- Front and top of a hollow bar that braces a truck's sensor arch and hides wiring.
- Datum: rear face of the bar's flat back plate, which is 2 thick and closes it behind; heights from the floor.
- Ends: two side plates, inner faces 838 apart, reaching up to 1,295.
- Each side plate has 32 openings, centred 20 ahead of the datum, at heights 1,164 and 1,206. The bar must cover both.
- A stop button's body, 20 across, stands 9 out of each upper opening, with its lead behind it.
- Room: up to 140 ahead of the datum.
- Load: sway of the arch, with 2 kg on its crown, at stops of 3 m/s².
- 300 a year, in view.

The bar is long, lightly loaded and seen from the front. One folded sheet gives face and top in a single piece: 2 mm S235, laser-cut, with one bend. With the back plate welded on it becomes a channel, open below, which braces the arch far better than a flat strip.

The top is 54 deep and lies at 1,260, so the openings, which reach up to 1,222, are well inside.

In the middle the face is only 69 high, down to 1,191. The lower openings reach down to 1,148, so the ends flare down to 1,138 and cover them by 10. A radius of 60 eases the change.

The leads come in through the side plates, so the blank has no openings. A hole in the face would bare the stop buttons' leads, which the bar should hide, and a slot along the bend would part face from top, so that the bar would be no whole channel there.

The part in build123d (millimetres):

```python
"""Upper crossbar. x runs across from the middle, y to the rear, z up from the floor; the brief's datum lies at y = 44."""

import math
from build123d import *

ARCH_HALF = 450
POST = (25, 50)
POST_IN = ARCH_HALF - POST[0]
ARCH_T = 2
SIDE_T = 6
SIDE_KNEE = 1132
SIDE_IN = POST_IN - SIDE_T
BAR_Y = (-10, 44)
UPPER_BAR = (1191, 1260)


def sin(a):
    return math.sin(math.radians(a))


def tan(a):
    return math.tan(math.radians(a))


def both(half):
    """A half outline and its mirror image."""
    return [*half, *[(-c[0], *c[1:]) for c in half[::-1]]]


def outline(*corners):
    """A face through corners (x, y) or (x, y, radius)."""
    points, runs, edges = [Vector(*c[:2]) for c in corners], [], []
    for k, (p, c) in enumerate(zip(points, corners)):
        a, b = (points[k - 1] - p).normalized(), (points[(k + 1) % len(points)] - p).normalized()
        r, half = c[2] if len(c) > 2 else 0, a.get_angle(b) / 2
        runs.append((p + a * (r / tan(half)), p + (a + b).normalized() * (r / sin(half) - r), p + b * (r / tan(half))) if r else (p,))
    for run, following in zip(runs, runs[1:] + runs[:1]):
        edges += [Edge.make_three_point_arc(*run)] if len(run) == 3 else []
        edges += [Edge.make_line(run[-1], following[0])] if (following[0] - run[-1]).length > 1e-6 else []
    face = Face(Wire(edges))
    return face if face.normal_at().Z > 0 else -face


def beside(path, by):
    """The path of corners (x, y[, radius]) moved to its left."""
    points = [Vector(*c[:2]) for c in path]
    ways = [(b - a).normalized() for a, b in zip(points, points[1:])]
    moved = []
    for p, c, a, b in zip(points, path, ways[:1] + ways, ways + ways[-1:]):
        q = p + Vector(-a.Y - b.Y, a.X + b.X) * (by / (1 + a.dot(b)))
        moved.append((q.X, q.Y, c[2] - by * math.copysign(1, a.cross(b).Z)) if len(c) > 2 else (q.X, q.Y))
    return moved


def strip(path, t):
    """The section of a bent sheet: one face follows the path, the metal lies on its left."""
    return outline(*path, *beside(path, t)[::-1])


def crossbar_section(top):
    return strip([(BAR_Y[1], top), (BAR_Y[0], top, 2 * ARCH_T), (BAR_Y[0], top - 150)], ARCH_T)


def upper_bar_outline(top):
    return outline(*both([(310, UPPER_BAR[0], 60), (SIDE_IN, SIDE_KNEE + 6), (SIDE_IN, top)]))


top = UPPER_BAR[1]
with BuildPart() as bar:
    with BuildSketch(Plane.YZ):
        add(crossbar_section(top))
    extrude(amount=SIDE_IN, both=True)
    with BuildSketch(Plane.XZ):
        add(upper_bar_outline(top + 1))
    extrude(amount=POST[1], both=True, mode=Mode.INTERSECT)

result = bar.part
```
